Your part takes the drive from the last pinion of a floor robot's gearbox and carries it down to a bevel wheel below.

Heights are from the top face of the lower bearing. That bearing's bore runs down to -10.4 mm, where it is 6.15 mm across; it widens upward by 0.6 degrees a side. The upper bearing is a 6.15 mm bore from 6.35 to 8.8 mm, open above. Both are acetal, and the part goes in from above.

The driving gear is acetal and stands 16 mm away. Its pinion has 10 teeth, module 0.5, 20 degrees, shifted +0.3, from 3.0 to 6.2 mm. Its wheel, 22.7 mm across, lies from 0.6 to 3.0 mm. The gearbox wall is 14.7 mm from your axis.

The bevel wheel has a hexagonal socket, 5.2 mm across flats, from -10.9 to -13.3 mm. A 2.6 x 8 tapping screw comes up through its 1.2 mm floor.

Torque is 36 mN m at 92 rpm, 150 stalled. 100,000 a year.

Gear and shaft are moulded as one, so the 150 mN m of a stall crosses no joint between them. Nylon is tough, and runs well against the acetal pinion and bearings.

A centre distance of 16 mm gives 54 teeth. They lie from 3.5 to 6.2 mm, 0.5 mm above the neighbour's wheel. That wheel also comes within 4.65 mm of the axis, so the hub under the gear is held to 8.2 mm across. The hub's shoulder and the gear's top face each have 0.15 mm of end play between the bearings.

The long journal is 6 mm at its foot and tapers like its bore, so the play is an even 0.15 mm. Below it is a hexagon of 5.1 mm. Its corners measure 5.9 mm, so it passes down through the bearing.

A 2.1 mm pilot takes the screw, and a 3.1 mm core from above meets it, which keeps the journals' walls between 1.3 and 2 mm and free of sinks. The weakest section, the hexagon round the pilot, sees about 6 MPa in torsion at stall.

CAD program (build123d, mm):

```python
"""Output gear. Moulded in one with the output shaft, which ends in a hexagon and a screw's pilot; heights are from the floor, and the top face of the lower bearing is at z = 31.9."""

import math
from build123d import *

DRAFT = 0.6
LEAD_IN = 0.3
PILOT_D = 2.1
PILOT_DEPTH = 7.4
WHEEL_D = 26
AXLE_Z = WHEEL_D / 2
PLAY = 0.2
JOURNAL_D = 6
SPIGOT_FOOT = 21.5
NECK_TOP = 30.1
NECK_ROOM_TOP = NECK_TOP + 0.4
HEX_FLOOR = 5.6
BEVEL_WHEEL_BACK = 8
HEX_AF = 5.1
GEARBOX_ANGLE = -50
MODULE, PRESSURE_ANGLE, SHIFT, THINNING = 0.5, 20, 0.3, 0.04
PINION_TEETH = 10
OUTPUT_TEETH = 54
GEAR_Z, GEAR_H, GEAR_FACE, GEAR_GAP, GEAR_WEB = 32.5, 5.6, 2.4, 0.5, 1.4
END_PLAY = 0.15  # at each end of each gear
CASE_WALL = 1.4
SHAFT_FOOT, SHAFT_TOP, SHAFT_HUB_D, SHAFT_CORE_D = AXLE_Z + HEX_FLOOR, 41, 8.2, 3.1
SPIGOT_TOP = NECK_ROOM_TOP + CASE_WALL


def lean(height, degrees=DRAFT):
    return abs(height) * math.tan(math.radians(degrees))


def polar(r, degrees):
    return r * math.cos(math.radians(degrees)), r * math.sin(math.radians(degrees))


def turned(*corners):
    """A solid of revolution about Z, from its (r, z) corners."""
    with BuildPart() as solid:
        with BuildSketch(Plane.XZ):
            Polygon(*corners, align=None)
        revolve(axis=Axis.Z)
    return solid.part


def post(d, root, tip, draft=DRAFT):
    """A drafted round post or core pin, d across at its tip."""
    return turned((0, root), (d / 2 + lean(tip - root, draft), root), (d / 2, tip), (0, tip))


def bore(d, mouth, end, both=False, draft=0):
    """A hole with a lead-in at its mouth, or at both ends; with draft it is d across at half its depth."""
    step, taper = math.copysign(LEAD_IN, end - mouth), lean(end - mouth, draft) / 2
    far = [(d / 2, end - step), (d / 2 + LEAD_IN, end)] if both else [(d / 2 - taper, end)]
    return turned((0, mouth), (d / 2 + taper + LEAD_IN, mouth), (d / 2 + taper, mouth + step), *far, (0, end))


def journal(d, foot, top):
    """A drafted journal, or its bore, that is d across at the lower bearing's foot: they all taper alike, so that their play is even."""
    low, high = (d / 2 + (z - SPIGOT_FOOT) * lean(1) for z in (foot, top))
    return turned((0, foot), (low, foot), (high, top), (0, top))


def hexagon(af, foot, top, angle=0):
    with BuildPart() as solid:
        with BuildSketch(Plane.XY.offset(foot)):
            RegularPolygon(af / 2, 6, major_radius=False, rotation=angle)
        extrude(amount=top - foot)
    return solid.part


def involute(degrees):
    return math.tan(math.radians(degrees)) - math.radians(degrees)


def half_tooth(r, module, teeth, shift):
    """Half the angle, in radians, that an involute tooth fills at radius r."""
    base = module * teeth / 2 * math.cos(math.radians(PRESSURE_ANGLE))
    thick = module * (math.pi / 2 + 2 * shift * math.tan(math.radians(PRESSURE_ANGLE))) - THINNING
    return thick / (module * teeth) + involute(PRESSURE_ANGLE) - involute(math.degrees(math.acos(min(base / r, 1))))


def spur(teeth, z0, z1):
    """A toothed disc. Wheels have a tooth on +x and pinions a gap, so that they mesh along x as drawn."""
    pinion = teeth == PINION_TEETH
    shift = SHIFT if pinion else -SHIFT
    root, tip = MODULE * (teeth / 2 + shift - 1.25), MODULE * (teeth / 2 + shift + 1)
    flank = [(r, math.degrees(half_tooth(r, MODULE, teeth, shift))) for r in (root + (tip - root) * k / 4 for k in range(5))]
    pitch, edges = 360 / teeth, []
    for k in range(teeth):
        middle = (k + pinion / 2) * pitch
        rise, fall = ([polar(r, middle + side * half) for r, half in flank] for side in (-1, 1))
        edges += [Edge.make_spline(rise), Edge.make_three_point_arc(rise[-1], polar(tip, middle), fall[-1]), Edge.make_spline(fall[::-1]),
                  Edge.make_three_point_arc(fall[0], polar(root, middle + pitch / 2), polar(root, middle + pitch - flank[0][1]))]
    return Pos(Z=z0) * Solid.extrude(Face(Wire(edges)), (0, 0, z1 - z0))


def web_recess(teeth, hub_d, face, floor):
    rim = MODULE * (teeth / 2 - SHIFT - 1.25) - 1.3
    return turned((hub_d / 2, face), (hub_d / 2, floor), (rim - 0.3, floor), (rim, face))


low, high, shoulder = GEAR_Z + GEAR_FACE + GEAR_GAP, GEAR_Z + GEAR_H, SPIGOT_TOP + END_PLAY
hex_top, r = AXLE_Z + BEVEL_WHEEL_BACK + PLAY, JOURNAL_D / 2
with BuildPart() as gear:
    add(hexagon(HEX_AF, SHAFT_FOOT, hex_top, -GEARBOX_ANGLE))
    add(turned((0, SHAFT_FOOT), (HEX_AF / 2 - 0.1, SHAFT_FOOT), (r, SHAFT_FOOT + 2 * LEAD_IN), (r, hex_top), (0, hex_top)), mode=Mode.INTERSECT)
    add(journal(JOURNAL_D, hex_top, shoulder))
    add(post(SHAFT_HUB_D, high - GEAR_WEB, shoulder))
    add(spur(OUTPUT_TEETH, low, high) - web_recess(OUTPUT_TEETH, SHAFT_HUB_D, low, high - GEAR_WEB))
    add(turned((0, high), (r, high), (r, SHAFT_TOP - LEAD_IN), (r - LEAD_IN, SHAFT_TOP), (0, SHAFT_TOP)))  # top journal
    add(post(SHAFT_CORE_D, SHAFT_TOP, SHAFT_FOOT + PILOT_DEPTH), mode=Mode.SUBTRACT)
    add(bore(PILOT_D, SHAFT_FOOT, SHAFT_FOOT + PILOT_DEPTH, draft=DRAFT), mode=Mode.SUBTRACT)

result = gear.part
```
